- Four of these clamp the two end caps of an air cylinder onto its barrel; 80,000 are needed a year.
- Datum: the front mounting face. The rear mounting face is at 243 mm.
- Each passes through 6.6 mm holes in both caps.
- Nuts with M6 threads sit in the caps. Their inner ends lie 22.5 mm inside each mounting face.
- The first 14.5 mm inside each mounting face must stay free for a mounting screw.
- The barrel's surface is 5.7 mm from the axis.
- Load: 4.2 kN from tightening, up to 8.3 kN when mounting screws draw the nuts outward. Proof pressure accounts for 0.8 kN a piece.
- It is pushed in blind through the far cap.
- Workshop air, -20 to 70 °C.

The free zones leave 243 - 2 x 14.5 = 214 mm, and the part uses all of it. Each nut then holds 8 mm of rod, of which 0.7 mm is the end chamfer that finds the far hole.

C45 wire is cut to length and M6 threads are rolled on both ends. Rolling raises the thread from a smaller blank, so the shank stays at 5.3 mm and nothing is turned away. The threads are 10 mm long and run 2 mm past the nut.

Tightening gives 4,200 / 20.1 = 209 MPa in the thread. Once mounted it can reach 8,300 / 20.1 = 413 MPa, which calls for cold-drawn wire. The 198 mm between the nuts stretches by about 0.18 mm, which keeps the clamp load when the seats settle a little. Zinc protects it in workshop air.

CAD program (CadQuery, mm):

```python
"""Tie rod. z = 0 is its front end, 14.5 mm inside the front mounting face; +z points to the rear mounting face."""

import cadquery as cq

STROKE = 150
CAP_L = 27.5
MOUNT_DEPTH = 14.5
TUBE_L = STROKE + 38
BODY_L = TUBE_L + 2 * CAP_L
TIE_M = 6
TIE_WIRE_D = 5.3
TIE_THREAD_L = 10
TIE_CHAMFER = 0.7
TIE_L = BODY_L - 2 * MOUNT_DEPTH

result = (
    cq.Workplane("XY")
    .circle(TIE_M / 2)
    .extrude(TIE_THREAD_L)
    .faces(">Z")
    .workplane()
    .circle(TIE_WIRE_D / 2)
    .extrude(TIE_L - 2 * TIE_THREAD_L)
    .faces(">Z")
    .workplane()
    .circle(TIE_M / 2)
    .extrude(TIE_THREAD_L)
    .faces("<Z or >Z")
    .edges()
    .chamfer(TIE_CHAMFER)
)
```
